This is the lower half of a lit, palm-sized quadcopter, and it carries everything else. Heights are from the floor, x and y from the body's centre, nose toward +y, in mm.

- Upper shell: seam at 14. Its 3.0 bosses end at 12.6, at (±14.28, 14.00) and (±13.86, -13.58); 1.4 x 4 screws enter from below. Hooks, 1.0 x 1.05 with 0.35 barbs: pairs 2.55 apart, 5.45 inboard of each motor axis, catching at 10.45.
- Motors: 6 x 14, at (±25, ±25), bottoms at 4.6, each with two 0.5 leads from below.
- Guard pegs: 3.6 across, level at 14, outboard to 6.3 from the motor axis.
- Feet: 2.4 stems, gripping from 1.6 to 2.5.
- Cell: 20.5 x 27 x 5.2, centred at y -0.5.
- Board: underside at 14, holes of 1.4 at (±13.8, 1.2).
- Charge socket: flange 8.1 x 3.1, top at 14.3, mouth at y -15.9.
- Lens neck: radius 3.8, groove 1.4 wide, centre at 16.2, nose wall at y 21.5.
- Falls of 1 m; 200,000 a year.

Light has to pass and the piece has to survive falls, so it is clear ABS, injection moulded with a 0.95 mm skin. It parts at the seam, and its sleeves, cross ribs and pods have draft.

Each pod has a 6.15 mm bore with three ribs 5.91 mm across. They crush on the 6 mm can, so the bore needs no tight tolerance. A duct 1.4 mm wide beside it takes the two leads up into the arm, where slots in two cross ribs guide them. An open half barrel outboard cradles the guard's peg with 0.1 mm of play.

The cell lies between ribs 21.1 mm apart, above four cooling slots. The 3 mm hole in the middle of the belly is where the sprue is drilled out.

Sleeves of 4.8 mm round the screw bosses fence off the leads and carry the board, and two 1 mm pins place it. Under each screw boss 0.9 mm of floor takes the head's pull. A ledge beside each pod gives the hooks 0.3 mm of catch.

The model, in build123d:

```python
"""Lower shell."""

import functools
import math
from build123d import *

MOTOR_PITCH = 50
ARM_U = MOTOR_PITCH / math.sqrt(2)
ARM_ANGLES = (45, 135, 225, 315)  # front right, front left, rear left, rear right
FLANKS = (1, -1, 1, -1)  # the side of each arm, toward nose or tail, on which its leads pass the screw
SEAM = 14
WALL = 0.95
RIB = 0.9
DRAFT, RIB_DRAFT = 1, 0.6
FIT = 0.1  # play on each side between moulded pieces
ARM_ROWS = [(21, 3.7), (23, 3.05), (25, 2.7), (27, 2.55), (29, 2.7), (31, 3.1), (33, 3.6), (35, 3.8)]  # u, half width
RIM_FRONT = [(0, 25), (3.6, 24.1), (6.2, 21.6), (7.7, 20.2), (10, 19.2), (12.8, 18.8)]
RIM_SIDE_FRONT = [(17.3, 0), (17.3, 4), (17.2, 8.5), (17.4, 11.8)]
RIM_SIDE_REAR = [(17.3, 0), (17.1, -4.5), (16.9, -8.3), (17.2, -11.3)]
RIM_TAIL = [(0, -16.2), (4.5, -16.2), (8.5, -16.4)]
ARM_RISE, ARM_DROP = 2.1, 3.0
DOME_RISE, DOME_R = 3.2, 19
HUMP_RISE, HUMP_Y, HUMP_LENGTH, HUMP_HALF = 5.6, 26, 25, 6.8
BOWL_DROP, BOWL_R, CHIN_DROP = 3.2, 20.5, 0.9
SHOULDER = 1.7  # how far in from the rim the skin turns over
RIM_LEAN = 0.05  # draft of the skin at the seam
NOSE_Y, NOSE_STOUTER = 21.5, 1.2  # the wall that holds the lens is so many times as thick as the skin
LENS_Z = 16.2
LENS_NECK_R = 3.8
MOTOR_D = 6
MOTOR_Z = 4.6
BORE_D, SEAT_D, SEAT_LENGTH, CRUSH_R = 6.15, 5.91, 2.8, 0.6  # three crush ribs in the leg grip the can; the collar only slips over it
COLLAR_R = 4.15
COLLAR_TOP = 20.1
POD_R, POD_END_R, POD_Z, POD_CHAMFER = 4, 2.5, 1.6, 1.5
DUCT_U, DUCT_W, DUCT_Z = 4, 1.4, 2.7  # the way of the motor leads, inboard of the can
LUG_R, LUG_U = 2.8, 7.6
FOOT_STEM_D = 2.4
ARM_RIBS_U = (27.5, 24)
LEAD_Z, LEAD_SLOT, LEAD_ASIDE, LEAD_SLANT = 13, 1.1, 0.65, 18  # the leads are pressed into a slot in each rib; the inner slot steers them aside
HOOK_U, HOOK_T, HOOK_W, HOOK_GAP = -5.45, 1, 1.05, 1.5  # its face from the motor's axis, its section, and the gap for the leads
CATCH_Z = 10.6
HOOK_BARB = 0.35
HOOK_PLAY = 0.05
MARK_D, MARK_RISE, MARK_U = 1.2, 0.2, 25.5  # a pip under the arms and the blades that turn clockwise
PEG_D = 3.6
BOSS_U, BOSS_W = (20, 20, 19.4, 19.4), 0.2  # each stands a little off its arm's middle, away from the leads
BOSS_D = 3
BOSS_Z = 12.6
SLEEVE_R = 2.4  # a sleeve of the lower shell fences each boss off from the leads and carries the board
SCREW_D = 1.4
SCREW_Z = 11.7
WELL_D = 3.1
CELL_W = 20.5
CELL_L = 27
CELL_Y = -0.5
CELL_PLAY = 0.3
BELLY_Z, BELLY_W, BELLY_R, BELLY_EDGE = 4.5, 25.5, 4.5, 2.1
BELLY_L = CELL_L + 2 * (CELL_PLAY + WALL)
BAY_RIBS_Y, BAY_RIB_TOP = (-6, 6), 10
SLOT_W, SLOT_L, SLOTS_Y, BELLY_HOLE_D = 1.2, 12, (-8, -4.5, 4.5, 8), 3  # cooling slots in the belly, and a round hole in its middle where the sprue stood
CHEEKS_X, CHEEK_Y, CHEEK_Z = (7.9, 9.8, 11.7), 17.3, 7.6  # ribs each side of the nose
BOARD_T = 0.8
BOARD_PINS, BOARD_PIN_D, BOARD_HOLE_D = [(13.8, 1.2), (-13.8, 1.2)], 1, 1.4  # the pins only place the board: the screw bosses take the plug's push
USB_W = 7.5
USB_H = 2.5
USB_Y = -15.9
USB_FLARE = 0.3
USB_PLAY = 0.2
LEAD_D = 0.5
UP = (Align.CENTER, Align.CENTER, Align.MIN)


def polar(angle, u, w=0.0):
    """Plan position of a point u along the arm at that angle and w to its left."""
    c, s = math.cos(math.radians(angle)), math.sin(math.radians(angle))
    return u * c - w * s, u * s + w * c


def lean(height, angle=DRAFT):
    return height * math.tan(math.radians(angle))


PODS = [Location((*polar(a, ARM_U), 0), a) for a in ARM_ANGLES]
BOSSES = [polar(a, u, -flank * BOSS_W) for a, u, flank in zip(ARM_ANGLES, BOSS_U, FLANKS)]


def crown(x, y, side):
    """Height of the roof above the seam (side 1) or depth of the bowl below it (side -1), before the shoulder rounds it."""
    r, ridge = math.hypot(x, y), math.exp(-abs(x / HUMP_HALF) ** 2.5)
    if side > 0:
        return ARM_RISE + DOME_RISE * math.exp(-((r / DOME_R) ** 4)) + HUMP_RISE * ridge * math.exp(-(((y - HUMP_Y) / HUMP_LENGTH) ** 2))
    return ARM_DROP + BOWL_DROP * math.exp(-((r / BOWL_R) ** 6)) + CHIN_DROP * ridge * math.exp(-(((y - HUMP_Y) / HUMP_HALF) ** 2))


def skin_line(rim, ridge, side, inset):
    """One line of the skin, from the rim over the shoulder to the ridge of an arm."""
    span = ridge - rim
    fullness = math.hypot(2 if side > 0 else 2.6, span.length / (SHOULDER - 0.4 * inset))

    def point(k):
        t = 1 - math.cos(k * math.pi / 24)
        rise = math.sqrt(1 - abs(1 - t) ** fullness)
        x, y, _ = rim + span * t + span.normalized() * (RIM_LEAN * ARM_DROP * rise * (1 - t))
        slope = math.hypot(crown(x + 0.05, y, side) - crown(x - 0.05, y, side), crown(x, y + 0.05, side) - crown(x, y - 0.05, side)) / 0.1
        return Vector(x, y, SEAM + side * rise * (crown(x, y, side) - inset * math.hypot(1, slope)))

    ends = [(point(0.1) - point(0)) * 10, (point(12) - point(11.9)) * 10]
    return Edge.make_spline([point(k) for k in range(13)], ends, parameters=list(range(13)), scale=False)


def rim_line(points, heading, angle, flank, first_u):
    """The outline from a middle line of the body along one flank (1 left, -1 right) of an arm."""
    arm = [polar(angle, u, flank * w) for u, w in ARM_ROWS if u >= first_u]
    return Edge.make_spline([Vector(p) for p in points + arm], [Vector(heading), Vector(polar(angle, 1))]), flank


@functools.cache
def hull(side, inset=0.0):
    """Body and arms above (1) or below (-1) the seam, one loft to each arm; an inset gives the room inside."""
    quarters = {45: (rim_line(RIM_FRONT, (1, 0), 45, 1, 25), rim_line(RIM_SIDE_FRONT, (0, 1), 45, -1, 23)),
                315: (rim_line(RIM_SIDE_REAR, (0, -1), 315, 1, 23), rim_line(RIM_TAIL, (1, 0), 315, -1, 21))}
    faces = []
    for angle, flanks in quarters.items():
        for hand in (1, -1):
            sections = []
            for s in (k / 22 for k in range(23)):
                rims = [line @ s + (line % s).cross(Vector(0, 0, flank * inset)) for line, flank in flanks]
                ridge = Vector(polar(angle, ARM_ROWS[-1][0] * s * (1.3 - 0.3 * s)))
                ridge, *rims = (Vector(hand * p.X, p.Y) for p in (ridge, *rims))
                sections.append(Wire([skin_line(p, ridge, side, inset) for p in rims]))
            sill = Edge.make_line(*(p + Vector(0, 0, SEAM) for p in rims))
            faces += [*Shell.make_loft(sections).faces(), Face(Wire([*sections[-1].edges(), sill]))]
    rim = [e for f in faces for e in f.edges() if all(abs((e @ t).Z - SEAM) < 1e-4 for t in (0, 0.5, 1))]
    nose = Plane((0, NOSE_Y - NOSE_STOUTER * inset, SEAM), (1, 0, 0), (0, 1, side * lean(1, RIB_DRAFT)))
    beyond = nose * Pos(-9, -15) * Solid.make_box(18, 30, 8)
    return Solid(Shell([*faces, Face(Wire(rim))])).cut(beyond).solid()


@functools.cache
def belly(inset):
    """The box round the cell, under the bowl."""
    with BuildPart() as form:
        with BuildSketch(Plane.XY.offset(BELLY_Z + inset)):
            with Locations((0, CELL_Y)):
                RectangleRounded(BELLY_W - 2 * inset, BELLY_L - 2 * inset, BELLY_R - inset)
        extrude(amount=SEAM - BELLY_Z - inset - 2, taper=-DRAFT)
        fillet(faces().sort_by(Axis.Z)[0].edges(), BELLY_EDGE - inset)
    return form.part


@functools.cache
def pod(side):
    """The collar (side 1) or the leg (side -1) of one motor pod, solid. The leg has the guard's cradle toward +x and the lead duct toward -x."""
    with BuildPart() as form:
        with BuildSketch(Plane.XZ):
            if side > 0:
                Polygon((0, SEAM), (COLLAR_R, SEAM), (COLLAR_R - lean(COLLAR_TOP - SEAM, RIB_DRAFT), COLLAR_TOP), (0, COLLAR_TOP), align=None)
                fillet(vertices().group_by(Axis.Y)[-1].sort_by(Axis.X)[-1], 0.3)
            else:
                knee = POD_Z + POD_CHAMFER
                Polygon((0, POD_Z), (POD_END_R, POD_Z), (POD_R, knee), (POD_R + lean(SEAM - knee, RIB_DRAFT), SEAM), (0, SEAM), align=None)
                fillet(vertices().group_by(Axis.Y)[1], 1.2)
        revolve(axis=Axis.Z)
        if side < 0:
            with BuildSketch(Plane.YZ.offset(MOTOR_D / 3)):
                with BuildLine():
                    arch = ThreePointArc((-LUG_R, SEAM), (0, SEAM - LUG_R), (LUG_R, SEAM))
                    Line(arch @ 1, arch @ 0)
                make_face()
            extrude(amount=LUG_U - MOTOR_D / 3, dir=(1, 0, 0))
            chamfer(faces().sort_by(Axis.X)[-1].edges().filter_by(GeomType.CIRCLE), 0.25)
            with BuildPart() as duct:
                with BuildSketch(Plane.XY.offset(DUCT_Z - RIB)):
                    with Locations((-(DUCT_U + RIB) / 2, 0)):
                        RectangleRounded(DUCT_U + RIB, DUCT_W + 2 * RIB, 1.3)
                extrude(amount=SEAM - ARM_DROP + 0.75 - (DUCT_Z - RIB), taper=-RIB_DRAFT)  # up into the floor of the arm
                fillet(duct.faces().sort_by(Axis.Z)[0].edges(), 1.1)
    return form.part


@functools.cache
def lens_opening(play=0.0):
    """The arch of the nose wall that holds the lens's neck, with square shoulders on the seam."""
    with BuildSketch(mode=Mode.PRIVATE) as arch:
        Circle(LENS_NECK_R + play)
        Trapezoid(2 * (LENS_NECK_R + play + lean(LENS_Z - SEAM)), LENS_Z - SEAM, 90 - DRAFT, align=(Align.CENTER, Align.MAX))
    return arch.sketch


@functools.cache
def nose_window():
    with BuildPart() as form:
        extrude(Plane((0, NOSE_Y + 1, LENS_Z), (1, 0, 0), (0, -1, 0)) * lens_opening(FIT), amount=3)
    return form.part


@functools.cache
def charge_window(side):
    """Room for the charge socket and its flange in the tail of the upper (1) or the lower shell (-1)."""
    room, length = USB_FLARE + USB_PLAY, 3
    with BuildPart() as form:
        with BuildSketch(Plane.XY.offset(SEAM + room if side > 0 else SEAM - USB_H - room)):
            with Locations((0, USB_Y + 0.6)):
                Rectangle(USB_W + 2 * room, length)
        extrude(amount=-room if side > 0 else USB_H + room, taper=-3 * DRAFT)
    return form.part


@functools.cache
def head_wells():
    with BuildPart() as form:
        with BuildSketch(Plane.XY.offset(SCREW_Z)):
            with Locations(*BOSSES):
                Circle(WELL_D / 2)
        extrude(amount=BELLY_Z - SCREW_Z, taper=-DRAFT)
    return form.part


@functools.cache
def cheeks():
    """The ribs each side of the nose, from the belly up into the bowl."""
    with BuildPart() as form:
        for x in (s * x for x in CHEEKS_X for s in (1, -1)):
            with BuildSketch(Plane.YZ.offset(x)):
                Polygon((CELL_Y + CELL_L / 2 - 2, CHEEK_Z), (CHEEK_Y - 1.8, CHEEK_Z), (CHEEK_Y - 0.1, CHEEK_Z + 1.7), (CHEEK_Y, SEAM - 1.5), (CELL_Y + CELL_L / 2 - 2, SEAM - 1.5), align=None)
            extrude(amount=RIB / 2, both=True)
    return form.part


@functools.cache
def make_lower_shell():
    leg, fins, boxes = pod(-1), cheeks(), (belly(0), belly(WALL), belly(WALL / 2))
    cuts = [nose_window(), charge_window(-1), head_wells()]
    outer_rib, inner_rib = ARM_RIBS_U[0] + RIB / 2, ARM_RIBS_U[1]
    with BuildPart() as inside:  # screw wells and their sleeves, board posts and ribs, down into the wall
        with BuildSketch(Plane.XY.offset(BOSS_Z)):
            with Locations(*BOSSES):
                Circle(WELL_D / 2 + RIB)
        extrude(amount=-5, taper=-DRAFT)
        with BuildSketch(Plane.XY.offset(SEAM)):
            with Locations(*BOSSES):
                Circle(SLEEVE_R)
        extrude(amount=BOSS_Z - SEAM, taper=-DRAFT)
        with BuildSketch(Plane.XY.offset(SEAM)):
            with Locations(*BOARD_PINS):
                Circle(BOARD_HOLE_D / 2 + 0.3)
        extrude(amount=-7, taper=-DRAFT)
        with BuildSketch(Plane.XY.offset(BAY_RIB_TOP)):
            with Locations(*[(s * (CELL_W / 2 + CELL_PLAY + 3), y) for s in (1, -1) for y in BAY_RIBS_Y]):
                Rectangle(6, RIB)
        extrude(amount=BELLY_Z - BAY_RIB_TOP, taper=-RIB_DRAFT)
        with BuildSketch(Plane.XY.offset(SEAM)):
            for u in (outer_rib, inner_rib):
                with PolarLocations(u, 4, ARM_ANGLES[0]):
                    Rectangle(RIB, 7)
        extrude(amount=-4, taper=-RIB_DRAFT)
        with BuildSketch(Plane.XY.offset(LEAD_Z - LEAD_D)):
            with PolarLocations(outer_rib, 4, ARM_ANGLES[0]):
                Rectangle(2 * RIB, LEAD_SLOT)
            with Locations(*[Location(polar(a, inner_rib, flank * LEAD_ASIDE), a - flank * LEAD_SLANT) for a, flank in zip(ARM_ANGLES, FLANKS)]):
                Rectangle(1.7 * RIB, LEAD_SLOT)
        extrude(amount=2, mode=Mode.SUBTRACT)
        add(hull(-1, WALL / 2).fuse(boxes[2]), mode=Mode.INTERSECT)
    with BuildPart() as shell:
        add([hull(-1), boxes[0], fins])
        with BuildSketch(Plane.XY.offset(CATCH_Z)):  # the ledge that the hooks catch under
            with Locations(*PODS), Locations((HOOK_U + HOOK_PLAY - 0.2, 0)):
                Rectangle(2.4, HOOK_GAP + 2 * HOOK_W, align=(Align.MIN, Align.CENTER))
        extrude(amount=SEAM - ARM_DROP + WALL - CATCH_Z)
        with Locations(*[(*polar(a, MARK_U), SEAM - crown(*polar(a, MARK_U), -1) - MARK_RISE) for a in ARM_ANGLES[1::2]]):
            Cone(MARK_D / 2, MARK_D / 2 + 0.1, 3 * MARK_RISE, align=UP)
        add([hull(-1, WALL), boxes[1]], mode=Mode.SUBTRACT)
        add(inside.part)
        with Locations(*PODS):
            add(leg)
        with BuildPart(mode=Mode.PRIVATE) as seat:
            with BuildSketch(Plane.XZ):  # hole for the foot, room for the leads, shoulder, bore and lead-in
                bore, floor = BORE_D / 2, POD_Z + RIB
                Polygon((0, POD_Z), (FOOT_STEM_D / 2 + 0.3, POD_Z), (FOOT_STEM_D / 2, POD_Z + 0.3), (FOOT_STEM_D / 2, floor), (2, floor), (2.5, floor + 0.6), (2.55, MOTOR_Z), (bore, MOTOR_Z),
                        (bore + lean(SEAM - MOTOR_Z, RIB_DRAFT), SEAM - 0.3), (bore + 0.3, SEAM), (0, SEAM), align=None)
            revolve(axis=Axis.Z)
            with Locations((0, 0, MOTOR_Z)), PolarLocations(SEAT_D / 2 + CRUSH_R, 3):  # they run on as guides, which steady the can up to the seam
                Cylinder(CRUSH_R, SEAT_LENGTH, align=UP, mode=Mode.SUBTRACT)
                with Locations((0, 0, SEAT_LENGTH)):
                    Cone(CRUSH_R, CRUSH_R - 0.1, SEAM - MOTOR_Z - SEAT_LENGTH - 1.4, align=UP, mode=Mode.SUBTRACT)
                with Locations((0, 0, SEAM - MOTOR_Z - 1.4)):
                    Cone(CRUSH_R - 0.1, CRUSH_R / 2, 0.8, align=UP, mode=Mode.SUBTRACT)
            with BuildPart() as duct:
                with BuildSketch(Plane.XY.offset(DUCT_Z)):
                    with Locations((-DUCT_U / 2, 0)):
                        RectangleRounded(DUCT_U, DUCT_W, 0.4)
                extrude(amount=SEAM - DUCT_Z, taper=-RIB_DRAFT)
                fillet(duct.faces().sort_by(Axis.Z)[0].edges(), 0.3)
            with BuildSketch(Plane.XY.offset(SEAM - ARM_DROP + WALL + 0.2)):  # from the duct into the arm
                with Locations((-DUCT_U, 0)):
                    Rectangle(2.4, DUCT_W + 0.3)
            extrude(amount=ARM_DROP, taper=-DRAFT)
            with BuildSketch(Plane.YZ):  # seat for the guard's peg
                with Locations((0, SEAM)):
                    Circle(PEG_D / 2 + FIT)
            extrude(amount=LUG_U)
            with BuildSketch(Plane.XY.offset(CATCH_Z)):  # slots for the hooks, with room for them to give
                with Locations((HOOK_U + HOOK_PLAY, 0)), GridLocations(0, HOOK_GAP + HOOK_W, 1, 2):
                    Rectangle(HOOK_T + HOOK_BARB + HOOK_PLAY, HOOK_W + 2 * FIT, align=(Align.MAX, Align.CENTER))
            extrude(amount=SEAM - CATCH_Z)
        with Locations(*PODS):
            add(seat.part, mode=Mode.SUBTRACT)
        # Pins for the board
        with BuildPart(mode=Mode.PRIVATE) as pin:
            Cylinder(BOARD_PIN_D / 2, BOARD_T + 0.6, align=UP)
            chamfer(pin.edges().group_by(Axis.Z)[-1], 0.2)
        with Locations(*[(*p, SEAM) for p in BOARD_PINS]):
            add(pin.part)
        # Sockets for the upper bosses, screw holes, windows and cooling slots
        with Locations(*[(*p, SEAM) for p in BOSSES]):
            CounterBoreHole(SCREW_D / 2 + 0.1, BOSS_D / 2 + FIT, SEAM - BOSS_Z, 3)
        add(cuts, mode=Mode.SUBTRACT)
        with BuildSketch(Plane.XY.offset(BELLY_Z)):
            with Locations(*[(0, CELL_Y + y) for y in SLOTS_Y]):
                SlotOverall(SLOT_L, SLOT_W)
            with Locations((0, CELL_Y)):
                Circle(BELLY_HOLE_D / 2)
        extrude(amount=WALL, mode=Mode.SUBTRACT)
    return shell.part


result = make_lower_shell()
```
